In a gas spring that carries part of a robot arm's weight, this piston runs in a ground steel bore of 90 mm. Nitrogen at 40 bar stands on the rod's side; the other side is open to the air. The hollow rod is 32 mm thick and ends in a shoulder and a 27 mm long M20 x 2 thread, and the piston pulls it with 22 kN. A U-cup of 70 x 90 x 10 mm seals the bore, and an O-ring of 20 x 2.5 mm the rod. The stroke is 210 mm, with a little oil in the gas. The piston may be up to 35 mm long; 400 a year.

Gas must pass neither round the piston nor along the rod's thread, and the piston must slide on steel for years. I turn it from continuously cast ductile iron, which is dense enough for gas and runs well on steel with little oil.

It has two steps. A land of 89.92 mm, 15 mm long, guides it with 0.04 mm of gap all round and backs the U-cup against the pressure. A 70 mm hub carries the cup, whose lips face the gas, and a snap ring in the hub keeps it there. One-piece cups can then be slipped on without stretching. The ring's groove starts 11 mm from the land, which gives the 10 mm cup the 1 mm or so of play that a U-cup needs. With a groove just where the cup ends, the ring would bear on the inner lip with 0.1 mm of play at most.

The rod's shoulder seats in a 32 mm recess, 3 mm deep, which centres it. The O-ring lies in a step just under that shoulder, so it seals before the thread. Some 25 mm of thread carries the 22 kN at about 30 MPa of shear. Total length is 30 mm.

A piston that is round all over has nothing by which to tighten it against the rod's shoulder. So the face on the open-air side has two holes of 8 mm, 8 mm deep, on a 50 mm circle for a pin spanner. They are blind, and let no gas through. I have the thread wiped free of oil and set with medium thread locker, so that it doesn't work loose.

The part in FreeCAD (millimetres):

```python
"""Piston."""

import FreeCAD as App
import Part
from FreeCAD import Vector

EDGE = 0.5  # chamfer
PLAY = 0.04
O_RING = 2.5
SQUEEZED = 0.8 * O_RING
SW70 = (70, 68.2, 2)  # flat snap ring for a shaft (DIN 9925): seat, groove, thickness
ROD_D = 32
PISTON_D = 90
PISTON_T = 30
PISTON_SEAL = (70, PISTON_D, 10)
PISTON_LAND = 15
CUP_PLAY = 1  # between the cup and its snap ring, which would else bear on the inner lip
SPANNER_HOLES = (8, 8, 50)  # for a pin spanner: diameter, depth, circle
PISTON_THREAD = 20
ROD_SHOULDER = 27

land_r = PISTON_D / 2 - PLAY
seal_r = PISTON_SEAL[0] / 2
snap_r = SW70[1] / 2
snap_start = PISTON_LAND + PISTON_SEAL[2] + CUP_PLAY
snap_end = snap_start + SW70[2] + 0.1
thread_r = PISTON_THREAD / 2  # set with medium thread locker
o_ring_r = PISTON_THREAD / 2 + O_RING + 0.5
rod_r = ROD_D / 2

# (radius, height), up the outside and down the inside
profile = [
    (land_r - EDGE, 0),
    (land_r, EDGE),
    (land_r, PISTON_LAND - EDGE),
    (land_r - EDGE, PISTON_LAND),
    (seal_r, PISTON_LAND),
    (seal_r, snap_start),
    (snap_r, snap_start),
    (snap_r, snap_end),
    (seal_r, snap_end),
    (seal_r, PISTON_T - EDGE),
    (seal_r - EDGE, PISTON_T),
    (rod_r + EDGE, PISTON_T),
    (rod_r, PISTON_T - EDGE),
    (rod_r, ROD_SHOULDER),
    (o_ring_r + EDGE, ROD_SHOULDER),
    (o_ring_r, ROD_SHOULDER - EDGE),
    (o_ring_r, ROD_SHOULDER - SQUEEZED),
    (thread_r, ROD_SHOULDER - SQUEEZED),
    (thread_r, 0),
]
points = [Vector(r, 0, z) for r, z in profile]
face = Part.Face(Part.makePolygon(points + points[:1]))
piston = face.revolve(Vector(0, 0, 0), Vector(0, 0, 1), 360)

d, depth, circle = SPANNER_HOLES
for side in (-1, 1):
    hole = Part.makeCylinder(d / 2, depth + 0.5, Vector(side * circle / 2, 0, -0.5))
    piston = piston.cut(hole)

result = piston
Part.show(result)
```
